Please design the fixed cam that makes a clamp's piston rod turn as it rises. Heights are from the cylinder's mounting face. It is held in a cover bored 16 mm up to 7.5 and 13 mm from there to 15, with a 3 mm cross pin at 11.5, and must seal there against 10 bar. Above, it stands in the rod's 10.5 mm hollow, which ends at 51 when the rod is down.

Two 5 mm balls in the rod, opposite each other and 5.75 mm from the axis, travel from height 20 to 46. They go straight for 12 mm, then turn 90° counterclockwise, seen from the tip, over 14 mm. The pin points to the middle of that turn. When jammed, the cam takes 5.9 N m and 804 N upward; each ball presses with 1,060 N. We have three-axis mills without a rotary axis, and make 2,000 a year.

The balls need a hard track on a tough core, so this is 16MnCr5, turned, ball-milled and case-hardened. The foot is ground and the tracks are polished.

A 10 mm stem leaves 0.25 mm all round in the hollow. Two tracks, half a turn apart, leave a 6.4 mm core, which sees 115 MPa at 5.9 N m. Each track is an arch of 2.75 mm radius, so the ball bears 38° up its sides, well inside the rim.

Beyond the arch the flanks are flat at 45°. The quarter turn tilts the track 45° each way from its middle, so a cutter coming from that side reaches all of it without undercut, in one clamping. Blends of 2.5 mm start and end the turn without a jolt. The tracks run out through the tip at 50 mm, so the rod can be drawn off. The foot carries an O-ring groove, and its shoulder takes forward thrust.

CAD program (CadQuery, mm):

```python
"""Cam shaft."""

import math
import cadquery as cq

CLAMP_STROKE, SWING_STROKE = 12, 14  # straight next to the work, then turning
STROKE = CLAMP_STROKE + SWING_STROKE
SWING = 90  # clockwise while clamping, seen from the arm
EDGE = 0.3  # broken edges
CHAMFER = 0.5
SLIP = 0.03  # play of a located part, off the shaft
SUNK = 0.2  # cover and cam foot lie this far under the mounting face
BOSS_Z = 15
CORD_DEPTH = 1.2
CORD_W = 2
FOOT_D = 16
FOOT_Z, NECK_D, NECK_Z, STEM_D = 7.5, 13, 14.5, 10
CAM_RING_Z = 4
RELIEF_W, RELIEF_DEPTH = 2, 0.3  # run-out for the grinding wheel
PIN_D = 3
CAM_PIN_Z = 11.5
BALL_D, BALL_COUNT, TRACK_R = 5, 2, 5.75  # the balls are graded in steps of 0.01 to suit the gauged cam and piston
ARCH_R, CONTACT = 2.75, 38  # a track is a gothic arch; the ball bears on it this many degrees from the floor, 1 mm inside the rim
FLANK, FLANK_L = 45, 1.55  # from this angle on, flat flanks fall away from the ball, so the rim carries nothing
TRACK_PLAY = 0.06  # to each side; with the balls' own play in the rod, the arm has 0.7 degrees each way
BLEND = 2.5  # stroke over which the swing starts, and over which it ends
TRACK_SPARE, TIP_SPARE = 2, 4  # track beyond the ball's two end places
FOLLOWER_Z = 5  # the balls' height above the rod's rear face, which rests at BOSS_Z when the rod is down
BALL_Z = BOSS_Z + FOLLOWER_Z
CAM_TIP_Z = BALL_Z + STROKE + TIP_SPARE
ARCH_OUT = (ARCH_R - BALL_D / 2) * math.cos(math.radians(CONTACT))
ARCH_ACROSS = TRACK_PLAY - (ARCH_R - BALL_D / 2) * math.sin(math.radians(CONTACT))


def swing_at(lift):
    """The cam's law: degrees of swing at this lift from the clamped end."""
    s = min(max(lift - CLAMP_STROKE, 0), SWING_STROKE)
    rate = SWING / (SWING_STROKE - BLEND)
    if s < BLEND:
        return rate * s**2 / (2 * BLEND)
    if s > SWING_STROKE - BLEND:
        return SWING - rate * (SWING_STROKE - s) ** 2 / (2 * BLEND)
    return rate * (s - BLEND / 2)


def track_point(lift):
    """The centre of the first ball on the cam at this lift."""
    turn = math.radians(swing_at(lift) - SWING / 2)
    return cq.Vector(TRACK_R * math.cos(turn), TRACK_R * math.sin(turn), BALL_Z + lift)


def flank_point(angle, run=0, radius=ARCH_R):
    """Outward and across from the ball's centre: the track's arch at this angle from its floor, and `run` further along its tangent."""
    cos, sin = math.cos(math.radians(angle)), math.sin(math.radians(angle))
    return ARCH_OUT - radius * cos + run * sin, ARCH_ACROSS + radius * sin + run * cos


def floor_angle(radius=ARCH_R):
    """The angle at which the two arcs of the arch meet."""
    return math.degrees(math.asin(-ARCH_ACROSS / radius))


def half_section(*points):
    """A closed outline of (radius, z) points, to revolve about z."""
    return cq.Workplane("XZ").polyline(points).close()


def cord_groove(bore, z):
    """The section of an O-ring's groove in a spigot that fits this bore."""
    inner, low, high = bore / 2 - CORD_DEPTH, z - CORD_W / 2, z + CORD_W / 2
    return half_section((inner, low), (bore / 2, low), (bore / 2, high), (inner, high))


def track_plane(lift):
    """The plane across the first track at this lift: x points outward, z along the track."""
    centre = track_point(lift)
    return cq.Plane(
        origin=centre,
        xDir=cq.Vector(centre.x, centre.y, 0),
        normal=track_point(lift + 0.001) - track_point(lift - 0.001),
    )


def track_section(lift, whole=True):
    """A track's section at this lift, or its half on one side: arch, flat flank, and out of the stem."""
    floor, knee, rim = flank_point(floor_angle()), flank_point(FLANK), flank_point(FLANK, FLANK_L)
    contact = flank_point(CONTACT)
    section = (
        cq.Workplane(track_plane(lift))
        .moveTo(*floor)
        .threePointArc(contact, knee)
        .lineTo(*rim)
        .lineTo(0, rim[1])
        .lineTo(0, 0)
    )
    if whole:
        section = (
            section.lineTo(0, -rim[1])
            .lineTo(rim[0], -rim[1])
            .lineTo(knee[0], -knee[1])
            .threePointArc((contact[0], -contact[1]), floor)
        )
    return section.close()


def ball_track():
    """One track: from its round end straight, a quarter turn, and straight out through the tip."""
    steps = 2 * (TRACK_SPARE + STROKE + TIP_SPARE + 1)
    run = cq.Solid.makeLoft([track_section(k / 2 - TRACK_SPARE).val() for k in range(steps + 1)])
    end = track_section(-TRACK_SPARE, whole=False).revolve(180, (0, 0, 0), (-1, 0, 0))
    return cq.Workplane(obj=run).union(end)


foot, neck, stem = (FOOT_D - SLIP) / 2, (NECK_D - SLIP) / 2, STEM_D / 2
track = ball_track()
cam = half_section(
    (0, SUNK), (foot - EDGE, SUNK), (foot, SUNK + EDGE), (foot, FOOT_Z - CHAMFER), (foot - CHAMFER, FOOT_Z),  # foot
    (neck - RELIEF_DEPTH, FOOT_Z), (neck - RELIEF_DEPTH, FOOT_Z + RELIEF_W), (neck, FOOT_Z + RELIEF_W),
    (neck, NECK_Z - CHAMFER), (neck - CHAMFER, NECK_Z),  # neck
    (stem, NECK_Z), (stem, CAM_TIP_Z - CHAMFER), (stem - CHAMFER, CAM_TIP_Z), (0, CAM_TIP_Z),  # stem
).revolve(360, (0, 0, 0), (0, 1, 0))
cam = cam.cut(cord_groove(FOOT_D, CAM_RING_Z).revolve(360, (0, 0, 0), (0, 1, 0)))
for i in range(BALL_COUNT):  # ball tracks
    cam = cam.cut(track.rotate((0, 0, 0), (0, 0, 1), i * 360 / BALL_COUNT))
cam = cam.cut(  # cam pin
    cq.Workplane("YZ", origin=(0, 0, CAM_PIN_Z)).circle(PIN_D / 2).extrude(FOOT_D / 2, both=True)
)

result = cam
```
